A short belt brings packets into a packing machine. This is the roller at its far end, which isn't driven.

- Datum: the middle of a fixed steel axle, 11.9 mm in diameter.
- Side plates stand 21 mm to each side of the middle.
- The belt is elastic polyurethane, 40 mm wide and 1.5 mm thick. It pulls the roller with up to about 150 N.
- The belt's inside must run level with a bed whose top is 15 mm above the axle's centre.
- Speed: up to 130 rpm.
- It runs near food packets, so no grease or oil.
- It should need no care between yearly services.
- One for each machine, 40 a year.

At this speed and load the roller can be its own bearing. On a 12 mm bore 41 mm long, 150 N is 150 / (12 x 41) = 0.3 MPa, and the bore slides at 0.08 m/s. The product, 0.025 MPa m/s, is about a quarter of what acetal usually stands dry on steel. So there are no ball bearings, seals or grease.

It is turned from acetal bar and the bore is reamed to 12 mm, which gives 0.1 mm of play on the axle. The outside is 30 mm at its middle, so the belt comes off level with the bed.

At 41 mm it is 1 mm wider than the belt and 1 mm shorter than the gap between the side plates. These keep it in place, so it needs no collars. Small chamfers at the rims and at one end of the bore finish it.

The roller also steers the belt. On straight rollers the belt can creep sideways until its edge rubs on a side plate, only 1 mm away, and wears. That doesn't suit a year without care. So the roller has a crown, which draws the belt to its middle: 30 mm in diameter over the middle third, tapering to 29.6 mm at each end. The designer of the driven roller is asked for the same crown, as a slight skew there would make the belt creep at that end.

The model, in OpenSCAD:

```openscad
// Infeed idler.

$fn = 96;

FEED_BED = [42, 25];
FEED_ROLLER_D = 30;
FEED_CROWN = 0.2;  // the rims' radius is so much smaller than the middle's
FEED_AXLE_D = 12;
LEAD_IN = 0.5;

// Revolves a profile of [radius, z] about z.
module turned(points) {
    rotate_extrude() polygon(points);
}

// Its crown keeps the belt off the side plates.
module feed_roller() {
    end = (FEED_BED[0] - 1) / 2;
    r = FEED_ROLLER_D / 2;
    rim = r - FEED_CROWN;
    bore = FEED_AXLE_D / 2;

    turned([
        [bore, -end],
        [rim - LEAD_IN, -end],
        [rim, LEAD_IN - end],
        [r, -end / 3],
        [r, end / 3],
        [rim, end - LEAD_IN],
        [rim - LEAD_IN, end],
        [bore + LEAD_IN, end],  // only the upper mouth has a lead-in
        [bore, end - LEAD_IN]
    ]);
}

feed_roller();
```
